A palletizing arm keeps its tool level through two equal rods, and I need you to design the rod itself.

The joints at its ends are bought rod ends, 560 mm apart between eye centres. Each has an internal M12 thread that starts 50 mm from the eye's centre and runs 24 mm deep; one is right hand, the other left hand. A jam nut 10.8 mm high locks each of them. The fitter sets the level by changing the length in place, with a spanner and both ends connected.

The worst load comes when the arm runs against a stop: 9.7 kN in tension or 6.9 kN in compression. The rods are exposed to carton dust and handling. Make it for 600 a year.

Compression sets the diameter. Pinned over 560 mm, a Ø12 steel bar buckles at π² × 210,000 × 1,018 / 560² = 6.7 kN, just below the load. Ø14 gives 12.5 kN, so I take Ø14 bright bar in C45.

Tension is worst at the thread reliefs, Ø9.4: 9,700 / 69.4 = 140 MPa.

The rod is 496 mm long, so it enters each rod end by 18 mm, one and a half diameters. Each thread is 34 mm long: 18 in the rod end, 10.8 under the nut and 5.2 to spare for adjustment. With a right-hand thread at one end and a left-hand one at the other, turning the rod changes its length without disconnecting anything. For that it has two pairs of flats, 11 mm across and 20 mm long, one near each end.

It is turned and threaded in a collet, the flats are milled, and the rod is blackened.

The part in FreeCAD (millimetres):

```python
"""Tie rod. Right hand thread at z = 0, left hand at the other end: turning it levels the flange."""

import FreeCAD as App
import Part
from FreeCAD import Vector

LINK = 560  # lower arm, forearm and both tie rods, pivot to pivot
ROD_D, ROD_THREAD, ROD_THREAD_L, ROD_INSET, ROD_FLATS = 14, 12, 34, 32, (42, 62, 11)  # flats: from, to, across

ROD_L, ROD_RELIEF, ROD_RELIEF_D = LINK - 2 * ROD_INSET, 4, 9.4
ROD_END = [(0, 0), (ROD_THREAD / 2 - 1.2, 0), (ROD_THREAD / 2, 1.2), (ROD_THREAD / 2, ROD_THREAD_L), (ROD_RELIEF_D / 2, ROD_THREAD_L), (ROD_RELIEF_D / 2, ROD_THREAD_L + ROD_RELIEF), (ROD_D / 2, ROD_THREAD_L + ROD_RELIEF)]
ROD_PROFILE = ROD_END + [(r, ROD_L - z) for r, z in ROD_END[::-1]]

outline = Part.makePolygon([Vector(r, 0, z) for r, z in ROD_PROFILE + ROD_PROFILE[:1]])
rod = Part.Face(outline).revolve(Vector(0, 0, 0), Vector(0, 0, 1), 360)

start, end, across = ROD_FLATS
for z in (start, ROD_L - end):
    for y in (across / 2, -across / 2 - 3):
        rod = rod.cut(Part.makeBox(ROD_D, 3, end - start, Vector(-ROD_D / 2, y, z)))

result = rod
Part.show(result)
```
